A drone's arm must stay open in flight, yet fold when it hits something. Design the spring that holds it: at least 0.12 N m open, clearly less to unfold.

Datum: hinge axis and the arm's underside; x points outward from the body, y the way the arm folds. The arm's round root has a radius of 5.9 mm at your height. It gets two notches, reaching in to radius 5.5, shaped to suit your part. They come to rest at 206° from x, open and folded.

You sit between a ledge at z 5.2 and a keeper at z 9.65. A wedge-shaped key stands on the ledge, with corners (-12.9, -4.4), (-9.5, -4.4), (-11.3, 1) and (-12.9, 1). It tapers slightly upward. The spring drops on from above, with the arm already in place. The four corners of the craft are mirror images, and one part should serve them all: 120,000 a year.

A moulded acetal leaf does this without a separate ball and coil spring, and acetal stands repeated bending. The part is 4.4 mm high and the same either way up, so turning it over serves the mirrored corners.

The leaf is 9.6 mm long and tapers from 1.6 to 1.1 mm. Its tooth reaches in to radius 5.3, so it is still preloaded by 0.2 mm in the notch. At full lift it presses with about 7 N. The root then sees 7 x 9.6 / (4.4 x 1.6² / 6) = 36 MPa, well below acetal's yield.

The tooth is lopsided. Its steep flank, 15° from the radius, holds the open arm. The arm pulls on it about 1.5 mm inside the leaf's middle line, which helps to lift the tooth; friction, taken as 0.2 or 11.3°, hinders it. The pull comes to 7 / (tan (15° - 11.3°) + 1.5 x 1.5 / 9.6) = 23 N, and the hold to 23 N x 5.9 mm = 0.14 N m. Below a friction of about 0.15 it would fall short of 0.12 N m, so keep grease off the tooth and the notches. Beside the tooth the leaf then sees 23 x 1.5 / (4.4 x 1.1² / 6) + 23 / (4.4 x 1.1) = 44 MPa, more than the root but still below acetal's yield of some 65 MPa. The other flank, at 55°, lets the arm unfold easily. The anchor wraps the key closely, and bevels on the tooth's ends guide it past the arm's edge.

The part in CadQuery (millimetres):

```python
"""Detent spring."""

import math
import cadquery as cq

THIN = 1.0                                  # the anchor's wall round the key
ARM_ANGLE = 38
FOLD = 127.5                                # the arm's angle from open to folded
DETENT_HEIGHT = 4.4
DETENT_DEPTH = 0.5
DETENT_PRELOAD = 0.2
DETENT_LEAF, DETENT_LENGTH = (1.6, 1.1), 9.6      # thickness at root and tooth; 7 N at full lift
DETENT_KEY = [(-12.9, -4.4), (-9.5, -4.4), (-11.3, 1), (-12.9, 1)]
DETENT_ANGLE, TOOTH_TIP, TOOTH_LEAD = 180 + FOLD / 2 - ARM_ANGLE, 0.3, (0.4, 1.2)
TOOTH_FLANKS = (15, 55)
ARM_HALF = 6


def lean(height, angle):
    return abs(height) * math.tan(math.radians(angle))


def turned(points, angle):
    c, s = math.cos(math.radians(angle)), math.sin(math.radians(angle))
    return [(x * c - y * s, x * s + y * c) for x, y in points]


def tooth_outline(tip, out):
    """A lopsided V on +x with a flat tip that points at the pivot, from radius tip to radius out; the steep flank comes first."""
    steep, flat = [TOOTH_TIP + lean(out - tip, angle) for angle in TOOTH_FLANKS]
    return [(out, -steep), (tip, -TOOTH_TIP), (tip, TOOTH_TIP), (out, flat)]


def anchor_corners():
    """The back, corner and neck of the anchor, a wall's thickness outside the key."""
    (left, bottom), (right, _), (shoulder, top), _ = DETENT_KEY
    slope = (right - shoulder) / (top - bottom)
    low, high = bottom - THIN, top + THIN
    corner, neck = [(right - slope * (y - bottom) + THIN * math.hypot(1, slope), y) for y in (low, high)]
    return (left - THIN, low), corner, neck


def make_detent():
    """A tapered leaf with one tooth, drawn unloaded, on an anchor that lies over a key; about the pivot, and the same either way up.
    z 0 is the middle of its height, 7.4 above the arm's underside."""
    face, tip, half = ARM_HALF + 0.35, ARM_HALF - DETENT_DEPTH - DETENT_PRELOAD, DETENT_HEIGHT / 2
    tooth, (root, thin), (deep, high) = tooth_outline(tip, face), DETENT_LEAF, TOOTH_LEAD
    leaf = turned([(face, -DETENT_LENGTH), *tooth, (face + thin, tooth[-1][1]), (face + thin, tooth[0][1]), (face + root, 1.5 - DETENT_LENGTH)], DETENT_ANGLE)
    back, corner, neck = anchor_corners()
    anchor = [(neck[0] - 0.7, leaf[-1][1] - 0.3), (neck[0] - 0.8, leaf[-1][1] - 0.9), neck, corner, back, (back[0], leaf[0][1])]
    spring = cq.Workplane("XY").polyline(leaf + anchor).close().extrude(half, both=True)

    # the key's hole, flared at both mouths
    hole = cq.Workplane("XY").polyline(DETENT_KEY).close().offset2D(0.02, "intersection").extrude(half - 0.4, both=True)
    mouth = (
        cq.Workplane("XY", origin=(0, 0, -half))
        .polyline(DETENT_KEY).close()
        .offset2D(0.2, "intersection")
        .extrude(0.4, taper=math.degrees(math.atan2(0.2 - 0.02, 0.4)))
    )
    spring = spring.cut(hole).cut(mouth).cut(mouth.mirror("XY"))

    # leads on the tooth's upper and lower ends
    for s in (1, -1):
        lead = (
            cq.Workplane("XZ")
            .polyline([(tip - deep, s * (half - 2 * high)), (tip + deep, s * half), (tip - deep, s * half)])
            .close()
            .extrude(2, both=True)
            .rotate((0, 0, 0), (0, 0, 1), DETENT_ANGLE)
        )
        spring = spring.cut(lead)
    return spring


result = make_detent()
```
